When a bait tray on a radio-controlled boat tips to empty, balls and pellets must slide out over its rear wall instead of lying on it. The tray is formed in ASA. Inside, its floor is 57 x 223 mm and it is 55 deep, with all walls flaring 9° outward; its inside corners are rounded, 4 mm at the uprights and 3.5 round the floor. It rests 1.4° down at the front and tips 85° aft, so the rear wall ends only 2 to 3° below level. Add something inside that makes the wet bait slide, and leave the tray at least 0.6 of its 0.8 litre. Up to 1.5 kg lies in the tray. Each boat has two trays; that makes 60 a year.

A flat plate across the rear corner is enough. It starts on the floor 50 mm ahead of the rear wall and rises at 42° to the rim. Tipped, it slopes 85 - 1.4 - 42 = 41.6°, which should be steep enough for wet bait to slide.

The angle is a trade. A flatter plate would slope more when tipped but would run further into the tray. At 42° the wedge behind it takes only about 0.08 litre.

I cut it by laser from 2 mm ASA sheet, the tray's own material, so one solvent cement or adhesive joins them, if it is thick enough to fill the gap round the plate. The outline is the tray's inner section on that slope, less 0.15 mm for glue: about 79 long, widening to 72 near the top, with all four corners rounded to follow the tray. Bonded along its edges, it needs no ribs or screws.

CAD program (FreeCAD, mm):

```python
"""Tray ramp. Cut to the tray's inside; it slopes 42 degrees when the tray is tipped.

The tray's figures run from its pivot, 26 ahead of the rear end of its underside and 17 above it; y points forward.
The plate itself lies flat, with the bait's side up, its foot near y = 0 and its upper end at y = -79.
"""

import math
import FreeCAD as App
import Part
from FreeCAD import Vector


def cos(a):
    return math.cos(math.radians(a))


def tan(a):
    return math.tan(math.radians(a))


glue_gap = 0.15
tray_wall, tray_floor_w, tray_floor_l, tray_h, tray_draft, tray_r = 2, 60, 226, 55, 9, 6
tray_z, tray_y = -17, -26
ramp_y = 26
ramp_angle = 42
tray_middle = tray_y + tray_floor_l / 2


def tray_body(w):
    less = 2 * w * (1 / cos(tray_draft) - tan(tray_draft))
    x = (tray_floor_w - less) / 2
    y = (tray_floor_l - less) / 2
    h = tray_h + tray_wall
    out = h * tan(tray_draft)
    # the wedge widens along its y axis, which is then turned up
    tray = Part.makeWedge(-x, 0, -y, -y - out, -x - out, x, h, y, y + out, x + out)
    tray.rotate(Vector(0, 0, 0), Vector(1, 0, 0), 90)
    tray.translate(Vector(0, tray_middle, tray_z + w))
    corners = [e for e in tray.Edges if e.BoundBox.ZLength > 1]
    tray = tray.makeFillet(tray_r - w, corners)
    bottom = [e for e in tray.Edges if e.CenterOfMass.z < tray_z + w + 0.01]
    return tray.makeFillet(tray_r - 0.5 - w, bottom)


RAMP = App.Placement(Vector(0, ramp_y, tray_z + tray_wall), App.Rotation(Vector(1, 0, 0), -ramp_angle))
tray = tray_body(tray_wall + glue_gap).transformed(RAMP.inverse().toMatrix())
sketch = Part.makePlane(400, 400, Vector(-200, -200, 0)).common(tray).Faces[0]
thickness = tray_wall

result = sketch.extrude(Vector(0, 0, thickness))
Part.show(result)
```
